This part closes the foot of a hydraulic cylinder on a demolition robot's arm and ties the barrel to its pivot eye. All distances run along the cylinder from the pivot's axis. The eye is a steel ring 52 mm in diameter and 54 mm wide, with a flat cut at 23 mm. The barrel, 55 mm bore and 65 mm outside, starts at 32 mm; its end is bevelled by 30 degrees outside a 1 mm land. The piston comes to rest at 42 mm, and a 6 mm oil port is centred at 50 mm. Pressure reaches 14 MPa, and the cylinder can also be pulled with 22 kN. The joint must stay oil-tight under hammering for the machine's life. Each machine has two such cylinders, which makes 100 a year.

Nothing here ever needs to come apart, so a plug welded at both ends beats a thread and a seal. It is turned from S355 bar, which welds readily to barrel and eye.

A spigot of 54.8 mm enters the bore by 10 mm. It centres the barrel, backs the weld and ends at 42 mm as the piston's stop, 5 mm short of the oil port's edge. The rim is bevelled to mirror the barrel, and the two form a V that is filled flush. At 14 MPa the bore is pushed with 33.3 kN; over the ring from 57 to 65 mm that is 43 MPa.

Toward the eye the cap narrows from 65 to 36 mm over 4 mm, which opens a groove for the second weld. The solid middle is 19 mm thick.

The model, in CadQuery:

```python
"""Arm base cap."""

import math
import cadquery as cq


def half_section(steps):
    """The half section of a round piece from (diameter, z) corners, to be revolved about Z."""
    return cq.Workplane("XZ").polyline([(d / 2, z) for d, z in steps]).close()


EYE_FLAT = 23
BARREL_FROM = 32
CAP_FACE = 42
SEAM_LAND, SEAM_ANGLE, CAP_RIM = 1, 30, 5  # barrel and cap are bevelled to a V over the cap's spigot, which the weld fills flush


class Ram:
    """The sizes of one cylinder."""

    def __init__(self, bore, outside):
        self.bore, self.outside = bore, outside
        self.root = bore + 2 * SEAM_LAND
        self.bevel = round((outside - self.root) / 2 * math.tan(math.radians(SEAM_ANGLE)), 1)


ARM_RAM = Ram(bore=55, outside=65)  # stock tube; between the boom's two side plates, 70 apart, it leaves 2.5 on each side

ram = ARM_RAM

cap = half_section([
    (0, EYE_FLAT), (36, EYE_FLAT), (ram.outside, BARREL_FROM - CAP_RIM), (ram.outside, BARREL_FROM - ram.bevel), (ram.root, BARREL_FROM),
    (ram.bore - 0.2, BARREL_FROM), (ram.bore - 0.2, CAP_FACE - 1), (ram.bore - 2.2, CAP_FACE), (0, CAP_FACE),
]).revolve(360, (0, 0), (0, 1))

result = cap
```
